In a small robot vacuum, air leaves the dust tray downwards through a flat filter on its way to the fan. The user lifts it out and taps it clean. Datum: the robot's vertical axis, front +y, mm.

- It lies on the top edge of a wall about 1.2 thick. The wall's outside is bounded by a rear arc of radius 83, sides 132 apart and a front edge at y = -36, with corners of radius 6.
- A frame is glued on top. Its window starts 2.5 inside that outline and is crossed by two ribs 1.8 wide at x = ±24. Its skirt stands 0.2 outside the wall.
- The lid leaves room for a thickness of 0.7 at most.
- Air flow is 1.6 l/s. The fan gives only 200 Pa, and most of that must remain for the floor inlet.
- Dry dust, sand and crumbs.

With only 200 Pa to spend, the filter has to be open and large. The window leaves about 40 cm², so the air passes at 1,600 / 40 = 40 cm/s. An open polyester fleece that passes 2.5 m/s at 200 Pa then costs about 200 x 0.40 / 2.5 = 32 Pa when clean. A denser felt would hold finer dust but starve the inlet.

The fleece is 0.5 mm thick, inside the 0.7 mm the lid allows. The frame keeps it flat, so it needs no stiffness of its own.

It is cut from sheet on a steel-rule die, with no holes or folds. The outline follows the outside of the wall, so the edge covers the wall's full thickness all round. It also stays 0.2 mm inside the frame's skirt.

CAD program (build123d, mm):

```python
"""Filter."""

from build123d import *

DRAFT = 1
FILTER_R = 83
FILTER_W = 132
FILTER_Y = -36
FILTER_CORNER = 6
FILTER_T = 0.5


def prism(sketch, z0, z1, angle=DRAFT, mode=Mode.ADD):
    """The sketch at height z0, drawn in by the draft angle on its way to z1."""
    for face in sketch.faces():
        with BuildPart() as body:
            extrude(Pos(0, 0, z0) * face, z1 - z0, dir=(0, 0, 1))
            if angle:
                draft([side for side in body.faces() if abs(side.normal_at().Z) < 0.5], Plane((0, 0, z0), z_dir=(0, 0, z1 - z0)), angle)
        add(body.part, mode=mode)


def filter_outline(grow=0):
    with BuildSketch() as outline:
        with Locations(Rot(0, 0, 90)):
            Circle(FILTER_R + grow)
        with Locations((0, FILTER_Y + grow)):
            Rectangle(FILTER_W + 2 * grow, FILTER_R, align=(Align.CENTER, Align.MAX), mode=Mode.INTERSECT)
        fillet(outline.vertices(), FILTER_CORNER + grow)
    return outline.sketch


with BuildPart() as felt:
    prism(filter_outline(), 0, FILTER_T, 0)

result = felt.part
```
